Mechanics reach the oil filler, filter and valves of a pump robot through one large opening in the hood's front. A flush grille covers it. The grille needs something behind it to rest on and to be screwed to.

- Grille: 2 mm steel, about 3 kg, a trapezium 590 mm wide below, 552 mm above and 478 mm high. Four M5 screws, each 11 mm inside the two nearest edges.
- Hood: 2 mm steel sheet. Its opening is 2 mm larger than the grille on every side.
- The outer faces of grille and hood must lie level.
- Leave as much of the opening free as possible: an oil filter canister 132 mm across and a plate full of couplers pass through it.
- The filler's cap ends about 30 mm behind the hood.
- The screws are undone often, with wet hands outdoors.

Quantity: 60 a year.

Grille and hood are equally thick, so a flat frame against the hood's inner face makes them level by itself. It is laser cut from 2 mm DC01, stitch-welded behind the opening and powder coated with the threads masked.

Outward it reaches 16 mm past the grille's edge. After the 2 mm seam, 14 mm lies on the hood for the welds. Inward it supports the grille on 16 mm. That leaves a way through 446 mm high and 521 to 557 mm wide.

M5 threads in 2 mm sheet would soon strip, so four clinch nuts sit in 6.4 mm holes. With square inner corners only about 4 mm of metal would remain beside each hole. The corners are therefore cut across, which leaves 15 mm there and costs little of the opening.

The part in build123d (millimetres):

```python
"""Grille frame."""

from build123d import *

SKIN = 2  # hood, covers and tanks
CLINCH = {5: (6.4, 8.7, 2), 6: (8.7, 11, 4)}  # shank, body, height
GRILLE = [(-295, -180), (295, -180), (276, 298), (-276, 298)]
FRAME_LAP, FRAME_LIP, SCREW_INSET = 16, 24, 11  # backing frames


def inset(corners, by):
    """A polygon, taken anticlockwise, with its edges moved in by one distance, or by one each."""
    points = [Vector(p) for p in corners]
    steps = by if isinstance(by, list) else [by] * len(points)
    inward = [(b - a).normalized().rotate(Axis.Z, 90) for a, b in zip(points, points[1:] + points[:1])]
    moved = []
    for k, p in enumerate(points):
        (m, a), (n, b) = (inward[k - 1], steps[k - 1]), (inward[k], steps[k])
        cross = m.X * n.Y - m.Y * n.X
        moved.append((p.X + (a * n.Y - b * m.Y) / cross, p.Y + (b * m.X - a * n.X) / cross))
    return moved


CUT = Mode.SUBTRACT


def pattern(shape, points, plane):
    return Sketch([shape.face().moved(plane.location * Pos(*p)) for p in points])


def holes(points, d, plane=Plane.XY):
    with BuildSketch() as hole:
        Circle(d / 2)
    return pattern(hole.sketch, points, plane)


def window(corners, by, notch=16):
    """The opening behind a cover, with its corners left standing for the screws."""
    points = [Vector(p) for p in inset(corners, by)]
    return [tuple(p + (q - p).normalized() * notch)[:2] for k, p in enumerate(points) for q in (points[k - 1], points[(k + 1) % len(points)])]


cover = GRILLE

with BuildPart() as frame:
    with BuildSketch():
        Polygon(*inset(cover, -FRAME_LAP), align=None)
        Polygon(*window(cover, FRAME_LIP - 8), align=None, mode=CUT)
        add(holes(inset(cover, SCREW_INSET), CLINCH[5][0]), mode=CUT)
    extrude(amount=SKIN)

result = frame.part
```
